Under a robot's screwdriver hangs a vacuum nozzle that comes off for each change of bit. Its holder should bring it back to the same place every time. Origin: bit axis, at the top of the nozzle's hexagon; y to the back, z up.
- Nozzle: shank 11.96 mm across, 11 long, pushed in from below up to the hexagon; a flat faces the front at y -5.5, z 1.5 to 6.5.
- In the shank's top lies a loose seal ring, 7 mm across, which must not get out upward.
- The bit, 4 mm, turns through it all.
- Carrier: front face y 19; holes for M3 at x ±7, z 4, and sliding holes for 3 mm pins at x ±7, z 9.5.
- The driver's spindle ends at z 15.
- Up to 43 N upward on the nozzle. 300 a year.

Two things fix the nozzle's place: a close bore for its line and a face for its height. The bore is 12 mm H7 and 11.1 mm deep, just more than the shank, so the hexagon always seats on the lower face first. One M4 set screw from the front presses on the flat; it holds the nozzle and turns it to the same angle.

The bore stops under a roof 1.9 mm thick with a 5.2 mm hole. The bit passes with 0.6 mm all round, and the 7 mm seal ring can't follow. At 13 mm high, the block stays 2 mm under the spindle.

It is milled from 6061-T6, 24 x 30 mm, with the front corners rounded by 6 mm. At the back, two pins are pressed in and two M3 threads pull the block to its carrier, so it can be taken off without losing the line to the driver. The push of 43 N acts 19 mm ahead of that face, 0.8 N m.

The model, in OpenSCAD:

```openscad
// Nozzle holder. The nozzle goes in from below, up to its hexagon; the roof of the seat keeps the seal bush in.

$fn = 96;
eps = 0.01;

// rotations that turn +z to the way of drilling
BACK = [-90, 0, 0];
FRONT = [90, 0, 0];
UP = [0, 0, 0];
BOTH = [-1, 1];
PITCH = [[3, 0.5], [4, 0.7], [5, 0.8], [8, 1.25]];  // ISO coarse threads
TAP_DRILL = [[3, 2.5], [4, 3.3], [5, 4.2], [8, 6.8]];
PEG_TIGHT = 2.98;
PEG_IN = 4.5;
GUIDE = 10;
TOOL_Y = 317;
FLOAT_T = 6;
FLOAT_Y = TOOL_Y - GUIDE;
BIT_Y = 282;
HOLDER_Z = 322;
HOLDER_H = 13;
HOLDER_W = 24;
HOLDER_FRONT = 11;
HOLDER_R = 6;
HOLDER_SCREW_X = 7;
HOLDER_SCREW_Z = 4;
HOLDER_PEG_Z = 9.5;
NOZZLE_Z = 288;
NOZZLE_L = 45;
NOZZLE_SHANK = 12;
NOZZLE_HEX = [9, HOLDER_Z - NOZZLE_Z];
NOZZLE_BORE = 5.2;

module drilled(way, points, d, depth) {
    for (p = points)
        translate(p) rotate(way) translate([0, 0, -eps])
            cylinder(d = d, h = depth + eps);
}

module coned(way, points, d, mouth) {
    for (p = points)
        translate(p) rotate(way) translate([0, 0, -eps])
            cylinder(r1 = mouth / 2 + eps, r2 = d / 2, h = (mouth - d) / 2 + eps);
}

// A fitting bore with its lead-in; a blind one that is reamed has room under the reamer.
module seat(way, points, d, depth, blind = false) {
    drilled(way, points, d, depth);
    coned(way, points, d, d + 0.8);
    if (blind)
        drilled(way, points, round((d - 0.2) * 10) / 10, depth + 1);
}

module tapped(way, points, m, depth, blind = false) {
    drilled(way, points, m, depth);
    if (blind)
        drilled(way, points, lookup(m, TAP_DRILL), depth + 2 * lookup(m, PITCH));
}

// The pair of screws or of pins between carrier and nozzle holder, at the height z; y is the face that is drilled.
function holder_holes(z, y) = [for (s = BOTH) [s * HOLDER_SCREW_X, y, z]];

back = FLOAT_Y - FLOAT_T - BIT_Y;

module holder() {
    difference() {
        linear_extrude(HOLDER_H)
            hull() {
                for (s = BOTH)
                    translate([s * (HOLDER_W / 2 - HOLDER_R), HOLDER_R - HOLDER_FRONT])
                        circle(HOLDER_R);
                translate([-HOLDER_W / 2, 0])
                    square([HOLDER_W, back]);
            }
        seat(UP, [[0, 0, 0]], NOZZLE_SHANK, NOZZLE_L - NOZZLE_HEX[1] + 0.1);  // H7
        drilled(UP, [[0, 0, 0]], NOZZLE_BORE, HOLDER_H + eps);
        tapped(BACK, [[0, -HOLDER_FRONT, HOLDER_SCREW_Z]], 4, 8);
        tapped(FRONT, holder_holes(HOLDER_SCREW_Z, back), 3, 7.5, blind = true);
        seat(FRONT, holder_holes(HOLDER_PEG_Z, back), PEG_TIGHT, PEG_IN + 0.5, blind = true);
    }
}

holder();
```
